This bracket stands on a robot's neck spindle and lets the head nod. Heights count from its underside: the spindle has a 20 mm spigot, 5 mm high, and four M3 threads on a radius of 17.5 mm, at 45 degrees to the nod axis; the nod axis runs across at 39 mm, on two flanged bearings of 16 mm whose bodies are 3.9 mm long and whose inner faces lie 64.2 mm apart; a servo of 61 x 40 x 41 mm, with a 24 mm pilot and M3 threads on a pattern of 50 x 32 mm, has its output 45 mm above that axis and its body's middle 17.5 mm higher still. A gear on the axis starts 38 mm to the left of the middle and carries a 6 mm stop pin on a radius of 23 mm, which is to stop the head 2 degrees past 15 either way; a cover round the bracket is 74 mm wide inside and hangs on two 2.9 mm screws at (21, 15) and (-21, -15) mm. A visitor may push the head, whose top is 234 mm up, sideways with 50 N, and 300 are made a year.

Two bearings in line and a servo at an exact distance could be milled from a block, but most of the block would become chips. A strip of 4 mm aluminium, 44 mm wide and bent twice into a U, does the same. Four millimetres just hold the bearings' 3.9 mm bodies, and the U is 72 mm wide outside, inside the cover. A 50 N push on one leg is 50 x 39 / 117 = 17 MPa at its foot. At the head's top, 195 mm above the axis, the push also lifts that leg with 50 x 195 / 68 = 143 N. The floor at the spindle's screws, 22 mm further in, then bears (50 x 39 + 143 x 22) / 99 = 51 MPa, a third of the 160 MPa at which 5052-H32 yields.

The left leg rises to 133 mm and carries the servo on its inner face. The right one ends at 55 mm, below the servo's body. An arc slot above the left bearing takes the stop pin.

Bending is less exact than gears and bearings need. So the bearing seats and the servo's pilot are reamed after bending, in one jig. The outline, slot and centre hole are laser cut; the screw holes are narrower than the plate is thick, so they are drilled. 5052 takes the 5 mm bends, and anodising finishes it, with the reamed holes plugged, as its layer would narrow them.

CAD program (CadQuery, mm):

```python
"""Neck yoke."""

import math
import cadquery as cq

CLEAR = {2: 2.4, 3: 3.4, 4: 4.5, 5: 5.5, 6: 6.6, 8: 9}  # ISO 273 holes for screws
MODULE = 1
PINION_TEETH = 30
GEAR_TEETH = 60
GEAR_CENTRES = MODULE * (PINION_TEETH + GEAR_TEETH) / 2
STOP_RADIUS = 23
STOP_PIN_D = 6
STOP_MARGIN = 5
NOD_MARGIN = 2
SERVO, SERVO_PILOT_D, SERVO_MIDDLE, SERVO_HOLES = (61, 40, 41), 24, 17.5, (50, 32)
NOD_RANGE = (-15, 15)
NOD_BEARING = (8, 16, 5)
SPINDLE_SPIGOT_D = 20
NECK_TOP_ANGLES = (45, 135, 225, 315)
SPINDLE_TOP = 1266
SPINDLE_HOLES_R = 17.5
YOKE_Z, YOKE_T, YOKE_X, YOKE_WIDTH, NOD_Z = SPINDLE_TOP, 4, 32, 44, 1305
NECK_COVER_SCREWS, NECK_COVER_HOLE = ((21, 15), (-21, -15)), 3.2


def polar(radius, *angles):
    return [(radius * math.cos(math.radians(a)), radius * math.sin(math.radians(a))) for a in angles]


def stop_slot(plane, middle, travel, depth, margin=STOP_MARGIN, radius=STOP_RADIUS):
    """The arc in which a gear's stop pin runs, a little further than the joint's range."""
    half = (travel[1] - travel[0]) / 2 + margin - 1
    width = STOP_PIN_D + 0.8
    angles = (middle - half, middle, middle + half)
    outer = polar(radius + width / 2, *angles)
    inner = polar(radius - width / 2, *angles)
    return (
        cq.Workplane(plane)
        .moveTo(*outer[0])
        .threePointArc(outer[1], outer[2])
        .tangentArcPoint(inner[2], relative=False)
        .threePointArc(inner[1], inner[0])
        .tangentArcPoint(outer[0], relative=False)
        .close()
        .extrude(depth)
    )


SPINDLE_HOLES = polar(SPINDLE_HOLES_R, *NECK_TOP_ANGLES)
NOD_SEAT = NOD_BEARING[1] - 0.01  # N7

axis, outside = NOD_Z - YOKE_Z, YOKE_X + YOKE_T
tall = axis + GEAR_CENTRES + SERVO_MIDDLE + SERVO[0] / 2 + 1
bend = 5
flat, rise = YOKE_X - bend, YOKE_T + bend  # where the bends meet the base and the sides
seat = cq.Plane(origin=(YOKE_X, 0, axis), xDir=(0, 0, 1), normal=(1, 0, 0))

yoke = (
    cq.Workplane("XZ", origin=(0, YOKE_WIDTH / 2, 0))
    .moveTo(-outside, axis + 16)
    .lineTo(-outside, rise)
    .tangentArcPoint((-flat, 0), relative=False)
    .lineTo(flat, 0)
    .tangentArcPoint((outside, rise), relative=False)
    .lineTo(outside, tall)
    .lineTo(YOKE_X, tall)
    .lineTo(YOKE_X, rise)
    .tangentArcPoint((flat, YOKE_T), relative=False)
    .lineTo(-flat, YOKE_T)
    .tangentArcPoint((-YOKE_X, rise), relative=False)
    .lineTo(-YOKE_X, axis + 16)
    .close()
    .extrude(YOKE_WIDTH)
)
yoke = yoke.edges("|X").filter(lambda e: e.Center().z > axis).fillet(5)

yoke = (
    yoke.cut(cq.Workplane("XY").pushPoints(SPINDLE_HOLES).circle(CLEAR[3] / 2).extrude(YOKE_T))
    .cut(cq.Workplane("XY").circle((SPINDLE_SPIGOT_D + 0.2) / 2).extrude(YOKE_T))
    .cut(cq.Workplane("XY").pushPoints(NECK_COVER_SCREWS).circle(NECK_COVER_HOLE / 2).extrude(YOKE_T))
)

yoke = yoke.cut(cq.Workplane("YZ", origin=(-outside, 0, axis)).circle(NOD_SEAT / 2).extrude(2 * outside))

# The servo's pilot and screw holes
yoke = yoke.cut(
    cq.Workplane(seat)
    .center(GEAR_CENTRES + SERVO_MIDDLE, 0)
    .rarray(*SERVO_HOLES, 2, 2)
    .circle(CLEAR[3] / 2)
    .extrude(YOKE_T)
)
yoke = yoke.cut(cq.Workplane(seat).center(GEAR_CENTRES, 0).circle(SERVO_PILOT_D / 2).extrude(YOKE_T))
yoke = yoke.cut(stop_slot(seat, 0, NOD_RANGE, YOKE_T, NOD_MARGIN))

result = yoke
```
